The link between a 60 kg robot's shoulder and elbow, fixed on one side only. Origin on the shoulder axis; x forward, y left, z up the link.

- Shoulder reducer: output face at y −124, 220 mm across, twelve M16 threads on a 164 mm circle.
- Elbow reducer, z 900: same plane, 160 mm across, twelve M12 on 124 mm.
- The cases round both end at y −118, 296 and 222 mm across, and turn against the link.
- Rubber buffers, two M4 screws each, take end-of-travel blows: outward from x ±32 (y −110, z 233) and x ±26 (y −128, z 740).
- A 25 mm cable bundle enters at the shoulder's outer side, runs up protected, and leaves below a clamp at y −230, z 750 (two M6, 33 mm apart).
- Also screwed on, with M6: a tie bar that holds the bundle at the shoulder (two screws 176 mm apart, y −232, z 86), two cable tie mounts on the outer face (x 0, z 330 and x 66, z 640) and a calibration cap (x 126, y −168, z 340).
- Peaks of 7,400 Nm at the shoulder; the load hangs near y 0.
- Pieces over a metre go to a gantry mill.
- 1,500 a year.

A one-sided link is bent by the payload and also twisted, because the load hangs well to one side of it. A closed box section resists both, and its inside carries the cables.

I cast it in ductile iron, in sand, round one long core. The walls are about 7 mm. At z 340 the section is 244 mm wide, and the 7,400 Nm peak gives roughly 22 MPa, so stiffness decides and not strength. That speaks for iron over aluminium.

Each hub has a 20 mm web under its screws and a 4 mm deep pilot that centres the reducer. Both hub faces lie at y −120, 2 mm clear of the cases. Being in one plane, they can be cut in one clamping on the gantry, which keeps the two axes parallel.

The blows on the buffers come sideways, along x. At the elbow a web, machined at x ±26, stands right behind the rubber and takes them, so the M4 screws only hold it. At the shoulder the buffers lie in a recess, and its wall, machined at x ±32, does the same. The recess is cast from x ±37, which leaves the cutter 3 to 5 mm to take off that wall. Cast from x ±31, the wall would stay raw and stand 1 to 3 mm off the rubber, and a blow would load the M4 screws first. The cables leave by a 56 × 120 mm window below the clamp.

CAD program (build123d, mm):

```python
"""Lower arm."""

import math
from typing import NamedTuple
from build123d import *

PX, PY, PZ = Vector(1, 0, 0), Vector(0, 1, 0), Vector(0, 0, 1)
NY = -PY
COARSE_PITCH = {3: 0.5, 4: 0.7, 5: 0.8, 6: 1, 8: 1.25, 10: 1.5, 12: 1.75, 16: 2}
CAST_STOCK = 3  # on the hubs' machined faces; the damper seats and the calibration face have 1 to 2


class Facing(NamedTuple):
    """A round face that is cut flat; a spigot of diameter `boss` stays standing on it."""
    name: str
    out: Vector
    at: tuple
    d: float
    hole: float = 0
    boss: float = 0
    above: float = CAST_STOCK + 1
    lead: float = 0


class Flat(NamedTuple):
    """An oblong face or pocket, `length` along `along`; without a corner radius it is open all round."""
    name: str
    out: Vector
    at: tuple
    along: Vector
    length: float
    width: float
    corner: float = 0
    above: float = CAST_STOCK + 1


class Bore(NamedTuple):
    """A round seat with a flat floor and a lead-in; `raw` is the diameter that is open before."""
    name: str
    out: Vector
    at: tuple
    d: float
    depth: float
    raw: float = 0
    lead: float = 0.5
    above: float = 0


class Undercut(NamedTuple):
    """A recess `width` high above `at`, reached through a bore of diameter `raw`."""
    name: str
    out: Vector
    at: tuple
    d: float
    width: float
    raw: float


class Groove(NamedTuple):
    """A ring groove in a face; d is the diameter of its middle."""
    name: str
    out: Vector
    at: tuple
    d: float
    width: float
    depth: float


class Hexagon(NamedTuple):
    """Six flats, `above` long, on a shaft end of diameter d."""
    name: str
    out: Vector
    at: tuple
    d: float
    across_flats: float
    above: float


class Holes(NamedTuple):
    """A pattern of drilled, reamed or tapped holes; `spot` is a counterbore (d, height) above their mouths."""
    name: str
    out: Vector
    places: list
    d: float
    depth: float
    kind: str = "drill"
    through: bool = False
    spot: tuple = ()
    fine: float = 0

    @property
    def pitch(self):
        return self.fine or COARSE_PITCH[self.d]

    def moved(self, by, **changes):
        """The same pattern in the mating piece, `by` further along its own way out."""
        return self._replace(places=[Vector(p) + self.out * by for p in self.places], **changes)

    def clearance(self, d, thickness, gap=0, spot=()):
        """Through holes in a piece that lies on these tapped ones."""
        return self.moved(gap + thickness, d=d, depth=thickness, kind="drill", through=True, spot=spot)


def zero_mark(at, out):
    """One of the two dimples that face each other across a joint when its axis is at zero"""
    return Holes("zero mark", out, [at], 3, 2)


def square_to(at, out):
    """The plane at a point, square to a way; its x is the next axis (X: Y, Y: Z, Z: X)."""
    return Plane(at, x_dir=PX if abs(out.Z) > 0.99 else PY if abs(out.Y) < 0.01 else PZ, z_dir=out)


def polar(r, angle):
    return r * math.cos(math.radians(angle)), r * math.sin(math.radians(angle))


def circle_of(count, d, at=(0, 0, 0), out=PZ, start=0, step=None):
    return [square_to(at, out).from_local_coords(polar(d / 2, start + k * (step or 360 / count))) for k in range(count)]


def oblong(u0, u1, v0, v1, corner=0):
    return [(u0, v0, corner), (u1, v0, corner), (u1, v1, corner), (u0, v1, corner)]


def span(profile):
    heights = [corner[1] for corner in profile]
    return min(heights), max(heights)


def hexagon(across_flats):
    return [polar(across_flats / math.sqrt(3), 60 * k) for k in range(6)]


LOWER_ARM = 900
CAP = oblong(-29, 29, -29, 29, 10)
HUB_FACE = -120
OUTPUT_FACE, OUTPUT_D = HUB_FACE - 4, (220, 160)
ARM_WALL, ARM_CHEEK, HUB_OUTSIDE, HUB_FLOOR = 7, -130, -232, -144
ARM_ROWS = [(10, -128, -226, 137), (120, -96, -227, 134, 28), (230, -50, -228, 129, 50), (340, -74, -231, 122, 30), (450, -97, -235, 114),
            (560, -110, -238, 109), (670, -120, -237, 106), (780, -126, -231, 106), (890, -128, -226, 108)]  # height, inner face, outer face, half width, and the crown where it swells
ARM_ROOM_ROWS = [(60, -143, -216, 112), (140, -138, -224, 124), (156, -132, -225, 116), (206, -116, -226, 116), (226, -116, -227, 125), (278, -116, -229, 124), (290, -73, -229, 123, 34),
                 *((z, inner - 2, *rest) for z, inner, *rest in ARM_ROWS[3:7]), (700, -135, -235, 105), (790, -139, -224, 102), (860, -143, -216, 90)]
HUB_R, HUB_OPENING_R = (143, 113), (104, 82)
DAMPER_FLOOR = -110
HUB_RELIEFS = [[(ARM_CHEEK, -50, 6), (0, -50, 6), (0, 207, 6), (DAMPER_FLOOR + 2, 200, 8), (DAMPER_FLOOR + 2, 178, 20), (ARM_CHEEK, 150, 30)], oblong(ARM_CHEEK, 0, 706, LOWER_ARM + 50, 6)]  # the inner face steps back to pass the joints
DAMPER_RECESS = [(37, 180, 9), (37, 262, 9), (60, 271, 20), (170, 256, 9), (170, 180, 9)]  # the lower dampers lie sunk in the swell of the inner face; 3 to 5 of stock is left for the wall that is cut behind them
ARM_LIP = [(673, -124, 72, 14), (681, -118, 76, 12), (689, -105, 79, 10), (697, -97, 80, 9), (705, -97, 78, 9)]  # the face rises round the upper dampers: height, inner face, half width and crown
DAMPER_WEB = [(-46, 699, 2), (46, 699, 2), (30, 712, 8), (30, 772, 12), (-30, 772, 12), (-30, 712, 8)]
DAMPERS = {  # name: seat, outline and thickness
    "Damper": ((32, DAMPER_FLOOR, 233), [(0, -27, 4), (26, -34, 4), (54, -18, 4), (54, 18, 4), (26, 34, 4), (0, 27, 4)], 45),
    "Elbow damper": ((26, -128, 740), [(0, -27, 4), (23, -32, 4), (46, -17, 4), (46, 17, 4), (23, 32, 4), (0, 27, 4)], 33)}
DAMPER_SCREWS = [(8, -19), (8, 19)]
WINDOW_Z, WINDOW = 480, (88, 56)
ARM_CAP_AT = (126, -168, 340)
ARM_POCKET, ARM_POCKET_FLOOR = oblong(-166, -132, 164, 199, 10), 119
OUTPUT_2_TAPS = Holes("reducer 2 output", NY, circle_of(12, 164, (0, OUTPUT_FACE, 0), PY, 15), 16, 24, "tap")
OUTPUT_3_TAPS = Holes("reducer 3 output", NY, circle_of(12, 124, (0, OUTPUT_FACE, LOWER_ARM), PY, 15), 12, 19, "tap")
DAMPER_TAPS = {name: Holes("dampers", PY, [(side * (x + u), y, z + v) for side in (1, -1) for u, v in DAMPER_SCREWS], 4, 11, "tap") for name, ((x, y, z), *_) in DAMPERS.items()}
TIE_BAR_Z = 86
TIE_BAR_SPAN = 176
TIE_BAR_TAPS = Holes("tie bar", NY, [(side * TIE_BAR_SPAN / 2, HUB_OUTSIDE, TIE_BAR_Z) for side in (1, -1)], 6, 11, "tap")
HARNESS_OUTLET = oblong(-28, 28, 596, 716, 24)  # the harness leaves the arm's outer face here, and rises close beside the elbow
CLAMP_AT = (0, -230, 750)
CLAMP_BLOCK = (50, 30, 36)
CLAMP_SPAN = 33
CLAMP_TAPS = Holes("harness clamp", NY, [(side * CLAMP_SPAN / 2, *CLAMP_AT[1:]) for side in (1, -1)], 6, 11, "tap", True)
TIE_MOUNT_TAPS = Holes("tie mounts", NY, [(0, -228, 330), (66, -232, 640)], 6, 8, "tap", True, (20, 4))
ARM_FIXTURE_HOLES = Holes("fixture holes", PY, [*circle_of(10, 70, (0, OUTPUT_FACE - 2, 0), PY), *circle_of(4, 26, (0, OUTPUT_FACE - 2, LOWER_ARM), PY)], 6.6, 12, through=True)
ARM_BOLT_HOLES = [taps.clearance(taps.d + 1.5, OUTPUT_FACE - HUB_FLOOR) for taps in (OUTPUT_2_TAPS, OUTPUT_3_TAPS)]
ARM_CAP_TAP = Holes("calibration cap", PX, [ARM_CAP_AT], 6, 10, "tap")
LOWER_ARM_CUTS = [
    *(cut for z, r, pilot in zip((0, LOWER_ARM), HUB_R, OUTPUT_D) for cut in (Facing("hub face", PY, (0, HUB_FACE, z), 2 * r + 4, pilot - 110), Bore("output pilot", PY, (0, HUB_FACE, z), pilot, HUB_FACE - OUTPUT_FACE, pilot - 110))),
    *(Flat("damper seat", PY, (side * (x + 32), y, z), PX, 64, 2 * span(corners)[1] + 4, 10.5, thickness + 4) for (x, y, z), corners, thickness in DAMPERS.values() for side in (1, -1)), *DAMPER_TAPS.values(),
    *(cut for z, r, opening in zip((0, LOWER_ARM), HUB_R, HUB_OPENING_R) for cut in (Facing("hub rim", NY, (0, HUB_OUTSIDE, z), 2 * r + 4, 2 * opening - 4), Bore("screw seats", NY, (0, HUB_FLOOR - CAST_STOCK, z), 2 * opening - 18, CAST_STOCK, 2 * opening - 84, 0, 1))),
    Flat("clamp seat", NY, CLAMP_AT, PX, CLAMP_BLOCK[0] + 12, CLAMP_BLOCK[1] + 6, 10.5, 6), CLAMP_TAPS, TIE_BAR_TAPS, *ARM_BOLT_HOLES, ARM_CAP_TAP, TIE_MOUNT_TAPS, ARM_FIXTURE_HOLES,
    Facing("calibration face", PX, ARM_CAP_AT, 90), Flat("zero groove", PY, (0, -71.5, 221), PZ, 30, 4, 1.99, 6), zero_mark((0, HUB_FACE - 6, LOWER_ARM + HUB_R[1]), PZ),
    Holes("gauge points", PX, [(124, -166, 211), (111.5, -166, 402)], 5, 2)]


def PLAN(z):
    return Plane.XY.offset(z)


def SIDE(y):
    return Plane.XZ.offset(-y)


def END(x):
    return Plane.YZ.offset(x)


def left_of(a, b):
    way = (b - a).normalized()
    return Vector(-way.Y, way.X)


def outline(corners, inset=0):
    """A face through the corners, rounded or chamfered where they say so, with all sides moved in by inset."""
    points = [Vector(c[0], c[1]) for c in corners]
    sense = math.copysign(1, sum(a.cross(b).Z for a, b in zip(points, points[1:] + points[:1])))
    normals = [left_of(a, b) * sense for a, b in zip(points, points[1:] + points[:1])]
    points = [p + (normals[k - 1] + normals[k]) * (inset / (1 + normals[k - 1].dot(normals[k]))) for k, p in enumerate(points)]
    turns = []
    for k, p in enumerate(points):
        size = corners[k][2] if len(corners[k]) > 2 else 0
        back, on = (points[k - 1] - p).normalized(), (points[(k + 1) % len(points)] - p).normalized()
        if size > 0:
            r, half = max(size - inset * math.copysign(1, on.cross(back).Z * sense), min(size, 1)), math.radians(back.get_angle(on)) / 2
            turns.append([p + back * (r / math.tan(half)), p + (back + on).normalized() * (r / math.sin(half) - r), p + on * (r / math.tan(half))])
        else:
            turns.append([p - back * size, p - on * size] if size else [p])
    edges = []
    for turn_, following in zip(turns, turns[1:] + turns[:1]):
        if len(turn_) > 1:
            edges.append(Edge.make_three_point_arc(*turn_) if len(turn_) == 3 else Edge.make_line(*turn_))
        if (following[0] - turn_[-1]).length > 1e-6:
            edges.append(Edge.make_line(turn_[-1], following[0]))
    return Face(Wire(edges))


def revolved(profile, at=(0, 0, 0), out=PZ):
    return square_to(at, out).location * Solid.revolve(Plane.XZ * outline(profile), 360, Axis.Z)


def turn(profile, at=(0, 0, 0), out=PZ, mode=Mode.ADD):
    """Revolves a profile of (radius, height) corners about the way out."""
    add(revolved(profile, at, out), mode=mode)


def prism(view, corners, start, end, inset=0, mode=Mode.ADD):
    """Extrudes an outline between two levels of a view."""
    way = view(end).origin - view(start).origin
    extrude(view(start) * outline(corners, inset), way.length, way.normalized(), mode=mode)


def lofted(view, sections, edge=0, ruled=True):
    """A solid through (level, corners, inset) sections; edge rounds the rim of the last."""
    solid = Solid.make_loft([(view(level) * outline(*shape)).outer_wire() for level, *shape in sections], ruled)
    last = view(sections[-1][0])
    return solid.fillet(edge, [e for e in solid.edges() if abs(last.to_local_coords(e @ 0.5).Z) < 1e-4]) if edge else solid


def drafted(view, corners, root, tip, draft=2, edge=0, inset=0):
    """A boss that narrows from its root to its tip."""
    return lofted(view, [(root, corners, inset), (tip, corners, inset + abs(tip - root) * math.tan(math.radians(draft)))], edge)


def drill_depth(holes):
    """Depth of the drill's full diameter: past the thread or the reamed length."""
    past_reamer = 1.5 if holes.d <= 10 else 0.5
    return holes.depth + (0.5 if holes.through else 2.5 * holes.pitch if holes.kind == "tap" else past_reamer if holes.kind == "ream" else 0)


def drill_size(holes):
    """The stock drill under a tap or reamer."""
    if holes.kind == "tap":
        return {6.75: 6.8, 10.25: 10.2}.get(holes.d - holes.pitch, holes.d - holes.pitch)
    return holes.d - 0.25 if holes.kind == "ream" else holes.d


def removed_by(cut):
    """The solids that one machined feature takes away."""
    if isinstance(cut, Flat):
        plane = Plane(cut.at, x_dir=cut.along, z_dir=cut.out)
        return [Solid.extrude(plane * outline(oblong(-cut.length / 2, cut.length / 2, -cut.width / 2, cut.width / 2, cut.corner)), cut.out * cut.above)]
    r = cut.d / 2
    if isinstance(cut, Facing):
        lead = [(cut.boss / 2 - cut.lead, cut.above), (cut.boss / 2, cut.above - cut.lead)] if cut.lead else [(cut.boss / 2, cut.above)]
        return [revolved([(cut.boss / 2, 0), (r, 0), (r, cut.above), *lead], cut.at, cut.out)]
    if isinstance(cut, Bore):
        mouth = [(r, -cut.lead), (r + cut.lead, 0)] if cut.lead else [(r, cut.above)]
        return [revolved([(0, -cut.depth), (r, -cut.depth), *mouth, (0, mouth[-1][1])], cut.at, cut.out)]
    if isinstance(cut, Groove):
        return [revolved(oblong(r - cut.width / 2, r + cut.width / 2, -cut.depth, 0), cut.at, cut.out)]
    if isinstance(cut, Hexagon):
        flats = Solid.extrude(square_to(cut.at, cut.out) * outline(hexagon(cut.across_flats)), cut.out * cut.above)
        return (revolved(oblong(0, r + 1, 0, cut.above), cut.at, cut.out) - flats).solids()
    if isinstance(cut, Undercut):
        return [revolved(oblong(0, r, 0, cut.width), cut.at, cut.out)]
    core, deep = drill_size(cut) / 2, drill_depth(cut)
    end = [(0, -deep), (r, -deep)] if cut.through else [(0, -deep - 0.6 * core), (core, -deep), *([(core, -cut.depth), (r, -cut.depth)] if core < r else [])]
    mouth = [(r, 0), (cut.spot[0] / 2, 0), (cut.spot[0] / 2, cut.spot[1]), (0, cut.spot[1])] if cut.spot else [(r, 0.5), (0, 0.5)]
    return [revolved(end + mouth, place, cut.out) for place in cut.places]


def machine(*cuts):
    """Cuts faces and seats, and then the hole patterns."""
    for drilled in (False, True):
        if solids := [solid for cut in cuts if isinstance(cut, Holes) == drilled for solid in removed_by(cut)]:
            add(solids, mode=Mode.SUBTRACT)


def arm_section(inner, outer, half, crown=20):
    """The lower arm's section: a crowned inner face, and a raised band along each edge."""
    side = [(half - 12, inner - crown, 20), (half - 6, outer + 56, 5), (half, outer + 48, 5), (half - 1, outer + 6, 16)]
    return [(0, inner, 220), *side, (0, outer, 400), *((-x, y, r) for x, y, r in side[::-1])]


def arm_room_section(inner, outer, half, crown=20):
    side = [(half - 11, inner - crown, 22), (half - 4, outer + 6, 20)]
    return [(0, inner - crown * crown / 130), *side, (0, outer + 1), *((-x, y, r) for x, y, r in side[::-1])]


def lip_section(inner, half, crown):
    side = [(half - 6, inner - crown, 8), (half + 10, ARM_CHEEK - 22, 2)]
    return [(0, inner, 200), *side, *((-x, y, r) for x, y, r in side[::-1])]


def lower_arm_outside():
    with BuildPart() as arm:
        add(lofted(PLAN, [(z, arm_section(*row)) for z, *row in ARM_ROWS], ruled=False))
        add([lofted(END, [(-160, relief, -4), (0, relief), (160, relief, -4)]) for relief in HUB_RELIEFS], mode=Mode.SUBTRACT)
        for z, r, pilot in zip((0, LOWER_ARM), HUB_R, OUTPUT_D):
            turn([(0, HUB_OUTSIDE - CAST_STOCK), (r, HUB_OUTSIDE - CAST_STOCK, 9), (r, HUB_FACE + CAST_STOCK), (pilot / 2 - 48, HUB_FACE + CAST_STOCK), (pilot / 2 - 52, OUTPUT_FACE - 2), (0, OUTPUT_FACE - 2)], (0, 0, z), PY)
        add([drafted(SIDE, [(side * x, z, r) for x, z, r in DAMPER_RECESS], -40, DAMPER_FLOOR + 1, 3, 4, -3.5) for side in (1, -1)], mode=Mode.SUBTRACT)
        add(lofted(PLAN, [(z, lip_section(*row)) for z, *row in ARM_LIP], ruled=False))
        add(drafted(SIDE, DAMPER_WEB, ARM_CHEEK - 6, -100.5, 2))
        (x, y, z), corners, _ = DAMPERS["Elbow damper"]
        add([drafted(SIDE, [(side * (x + u), z + v, r) for u, v, r in corners], y - 15, y + 2, 4, inset=-1) for side in (1, -1)])
        with Locations((0, *ARM_CAP_AT[1:])):
            add(drafted(END, CAP, ARM_CAP_AT[0] - 22, ARM_CAP_AT[0] + 2, 8, 2, -7))
        add([drafted(END, ARM_POCKET, side * (ARM_POCKET_FLOOR + 20), side * ARM_POCKET_FLOOR, 15, 3, -3) for side in (1, -1)], mode=Mode.SUBTRACT)
    return arm.part


def lower_arm_room():
    with BuildPart() as room:
        add(lofted(PLAN, [(z, arm_room_section(*row), ARM_WALL) for z, *row in ARM_ROOM_ROWS]))
        for z, r, opening in zip((0, LOWER_ARM), HUB_R, HUB_OPENING_R):
            turn([(0, HUB_OUTSIDE - 30), (opening, HUB_OUTSIDE - 30), (opening, HUB_OUTSIDE + 20), (r - 12, HUB_OUTSIDE + 20, 6), (r - 12, HUB_FLOOR - CAST_STOCK, 8), (opening - 36, HUB_FLOOR - CAST_STOCK),
                  (opening - 42, HUB_FLOOR + 6), (0, HUB_FLOOR + 6)], (0, 0, z), PY)
        prism(SIDE, oblong(-WINDOW[1] / 2, WINDOW[1] / 2, WINDOW_Z - WINDOW[0] / 2, WINDOW_Z + WINDOW[0] / 2, 24), -160, -80)
        prism(SIDE, HARNESS_OUTLET, -260, -200)
    return room.part


outside = lower_arm_outside()
room = lower_arm_room()
cuts = LOWER_ARM_CUTS

with BuildPart() as piece:
    add(outside)
    add(room, mode=Mode.SUBTRACT)
    machine(*cuts)

result = piece.part
```
